This is the rigid body of a robotic mower's drive wheel, between axle and tread. The mower weighs 120 N, has two such wheels and is built 20,000 times a year, so 40,000 are needed.

Depths are from the wheel's outer face.
- Axle: a 12 mm hexagon from 40 to 18 mm deep, with an M6 thread in its end. The wheel must come off from outside.
- A tread of thermoplastic elastomer bears at radius 99, back to 52 mm deep, and covers the outer side from radius 89.5 outward, 3.5 mm thick. It mustn't creep round.
- A hub cap, 37 mm across with a 32 mm spigot, hides the screw. Its two legs, 4.2 mm wide at radius 15, hook at 18.1 mm.
- A fixed bearing housing, 36 mm across, reaches to 44 mm deep.
- Torque 9 N m peak; the whole weight may land on one wheel. Wet grass, sun, stones.

Torque enters at a small hexagon and leaves at a large rim, so the piece is a hub, a dished disc and a rim in one moulding. Glass-filled polypropylene is stiff and takes up no water, and a matching elastomer can bond to it.

The hexagon is 12.1 mm across and runs 21 mm through a boss that stops 5 mm short of the fixed housing. At 9 N m each flat carries about 650 N on half its width, or 9 MPa on average and twice that at the corner.

A 3.5 mm floor at the bottom of the 32 mm well lies on the axle's end, where an M6 screw clamps it. Two slots in the floor take the cap's legs.

Behind the disc, ten webs 2.6 mm thick run from boss to rim, which saves a thick wall. Five forked ribs stand in the dish in front. Each runs into the hub's wall up to the rim, 2 mm deep, and above that keeps 1.2 mm clear of the cap. If it ended just outside the wall, its draft of 7 degrees would leave a slit 6 mm deep, 1.2 mm wide at its mouth and 0.2 mm at its foot, where the mould's thin steel would soon break and grass would lodge. Ten 4 mm holes at radius 92.2 let the tread's material flow through and lock, so its hold doesn't rest on the bond alone.

The part in FreeCAD (millimetres):

```python
"""Wheel centre. z = 0 is the wheel's outer face and z points outward, so depths are negative."""

import math
import FreeCAD as App
import Part
from FreeCAD import Vector

CHASSIS_WALL = 3.5
WHEEL_FACE = 238
WHEEL_WIDTH = 55
RIM_R = 99
CENTRE_R = 89.5
SPOKES = 5
KEY_D, KEY_R = 4, 92.2  # the tread keys through the wheel's side
HUB_SEAT = 14.5
HUB_WELL = 32
CAP_LEG = 15.1
CAP_LEG_W = 4.2
FLANGE_Y = 146
FLANGE_T = 5
HOUSING_Y = FLANGE_Y + FLANGE_T
AXLE_HEX = 12
HEX_FROM = 47

UP = Vector(0, 0, 1)


def tan(angle):
    return math.tan(math.radians(angle))


def polar(r, angle):
    return r * math.cos(math.radians(angle)), r * math.sin(math.radians(angle))


def turn(shape, angle):
    """A copy of the shape, turned about z."""
    return shape.rotated(Vector(0, 0, 0), UP, angle)


def drafted(corners, radius, foot, tip, draft):
    """An anticlockwise convex outline with round corners, raised from foot to tip, narrowing by the draft."""
    count = len(corners)
    points = [Vector(x, y, 0) for x, y in corners]
    normals = []
    for k in range(count):
        side = points[(k + 1) % count] - points[k]
        normals.append(Vector(side.y, -side.x, 0).normalize())
    centres = [points[k] - (normals[k - 1] + normals[k]) * (radius / (1 + normals[k - 1].dot(normals[k]))) for k in range(count)]

    # Start, middle and end of each corner's arc, at the foot and at the tip
    rings = []
    for r, z in ((radius, foot), (radius - abs(tip - foot) * tan(draft), tip)):
        ring = []
        for k in range(count):
            centre = centres[k] + UP * z
            middle = (normals[k - 1] + normals[k]).normalize()
            ring.append((centre + normals[k - 1] * r, centre + middle * r, centre + normals[k] * r))
        rings.append(ring)

    faces = []
    for ring in rings:
        edges = []
        for k, (start, middle, end) in enumerate(ring):
            edges.append(Part.LineSegment(ring[k - 1][2], start).toShape())
            edges.append(Part.Arc(start, middle, end).toShape())
        faces.append(Part.Face(Part.Wire(edges)))
    low, high = rings
    for k in range(count):
        faces.append(Part.Face(Part.makePolygon([low[k - 1][2], low[k][0], high[k][0], high[k - 1][2], low[k - 1][2]])))
        slant = Part.LineSegment(low[k][0], high[k][0]).toShape()
        faces.append(slant.revolve(centres[k], UP, math.degrees(normals[k - 1].getAngle(normals[k]))))
    return Part.Solid(Part.Shell(faces))


def turned(profile):
    """A profile of (radius, z), revolved about z."""
    points = [Vector(r, 0, z) for r, z in profile]
    return Part.Face(Part.makePolygon(points + points[:1])).revolve(Vector(0, 0, 0), UP, 360)


def rib(a, b, root, tip, thick=2, draft=0.5):
    """A straight rib from a to b in plan."""
    a, b = Vector(*a, 0), Vector(*b, 0)
    x, z, height = (b - a).Length / 2, thick / 2, abs(tip - root)
    inset = height * tan(draft)
    shape = Part.makeWedge(-x, 0, -z, -z + inset, -x + inset, x, height, z, z - inset, x - inset)
    angle = math.degrees(math.atan2(b.y - a.y, b.x - a.x))
    upright = App.Rotation(Vector(1, 0, 0), math.copysign(90, tip - root))
    shape.Placement = App.Placement((a + b) * 0.5 + UP * root, App.Rotation(UP, angle) * upright)
    return shape


def circle(r, count, start=0):
    return [polar(r, start + 360 * k / count) for k in range(count)]


DISH, DISH_R = 8, 75


def wheel_blank():
    """Face, dish and rim in one section."""
    w, inner, side = CHASSIS_WALL, -WHEEL_WIDTH + 3, -3.5
    well = HUB_WELL / 2
    front = turned([(0, -HUB_SEAT), (well - 0.3, -HUB_SEAT), (well, -2), (well + 2.5, -2), (well + 2.7, -DISH), (DISH_R - 12, -DISH), (DISH_R, 0), (CENTRE_R, 0), (CENTRE_R + 0.1, side),
                    (RIM_R - 0.9, side), (RIM_R, inner), (0, inner)])
    back = turned([(0, inner - 1), (RIM_R - w + 0.4, inner - 1), (RIM_R - w + 0.4, inner), (RIM_R - w - 0.9, side - w), (CENTRE_R - w, side - w), (CENTRE_R - w - 0.2, -w),
                   (DISH_R + 0.9, -w), (DISH_R - 11.1, -DISH - w), (well + 2.8, -DISH - w), (well + 2.6, -HUB_SEAT - w), (0, -HUB_SEAT - w)])
    # The seam of the back lies under a web
    return front.cut(turn(back, 90 / SPOKES))


def hexagon(af):
    return circle(af / math.sqrt(3), 6)


seat, boss_end = -HUB_SEAT - CHASSIS_WALL, HOUSING_Y + HEX_FROM + 1 - WHEEL_FACE
# Each spoke runs into the hub's wall; above the hub's rim it stays clear of the cap
cap_r = (HUB_WELL + 7.4) / 2
cap_room = turn(Part.makeCone(cap_r, cap_r + 2 * tan(7), 2, Vector(0, 0, -2)), 180)
spoke = [rib((HUB_WELL / 2 + 1, 0), (35, 0), -DISH - 1, -0.8, 5.6, 7).cut(cap_room)]
spoke += [rib((32, -s * 0.9), (70, s * 33.5), -DISH - 1, -0.8, 5.6, 7) for s in (1, -1)]
panel = turn(drafted([(28, -12), (66, -8), (66, 8), (28, 12)], 3, -DISH - 1, -DISH + 1.4, 10), 180 / SPOKES)
behind = turn(turned([(0, -30), (90, -30), (90, -2), (DISH_R + 0.5, -2), (DISH_R - 11.5, -DISH - 2), (0, -DISH - 2)]), 180)
web_section = turned([(8, seat + 1), (HUB_WELL / 2 + 1, seat + 1), (HUB_WELL / 2 + 1.5, -DISH - 1.5), (DISH_R - 11.5, -DISH - 1.5), (DISH_R + 0.5, -1.5),
                      (CENTRE_R - 1.5, -1.5), (CENTRE_R - 1.5, -5), (RIM_R - 2.2, -5), (RIM_R - 2, -40), (70, -26), (30, -26), (8, boss_end + 2)])
web = rib((8, 0), (RIM_R - 2, 0), 0, -WHEEL_WIDTH, 2.6).common(turn(web_section, 180))

boss_h = seat + 1 - boss_end
boss = Part.makeCone(19.5 / 2, 19.5 / 2 + boss_h * tan(1), boss_h, Vector(0, 0, boss_end))
front_parts = [part.cut(behind) for part in spoke + [panel]]
spokes = [turn(part, 360 * k / SPOKES) for k in range(SPOKES) for part in front_parts]
webs = [turn(web, (90 + 180 * k) / SPOKES) for k in range(2 * SPOKES)]
wheel = wheel_blank().fuse(boss).multiFuse(spokes).multiFuse(webs).removeSplitter()

hex_points = [Vector(x, y, boss_end - 1) for x, y in hexagon(AXLE_HEX + 0.1)]
axle = Part.Face(Part.makePolygon(hex_points + hex_points[:1])).extrude(Vector(0, 0, seat - boss_end + 1))
wheel = wheel.cut(axle)
wheel = wheel.cut(Part.makeCylinder(6.6 / 2, 1 - seat, Vector(0, 0, seat - 1)))
leg = Part.makeBox(2.5, CAP_LEG_W + 0.5, 1.5 - HUB_SEAT - seat, Vector(CAP_LEG - 2.4, -CAP_LEG_W / 2 - 0.25, seat - 0.5))
for angle in (0, 180):
    wheel = wheel.cut(turn(leg, angle))
for x, y in circle(KEY_R, 2 * SPOKES):
    wheel = wheel.cut(Part.makeCylinder(KEY_D / 2, 9, Vector(x, y, -8)))

result = wheel
Part.show(result)
```
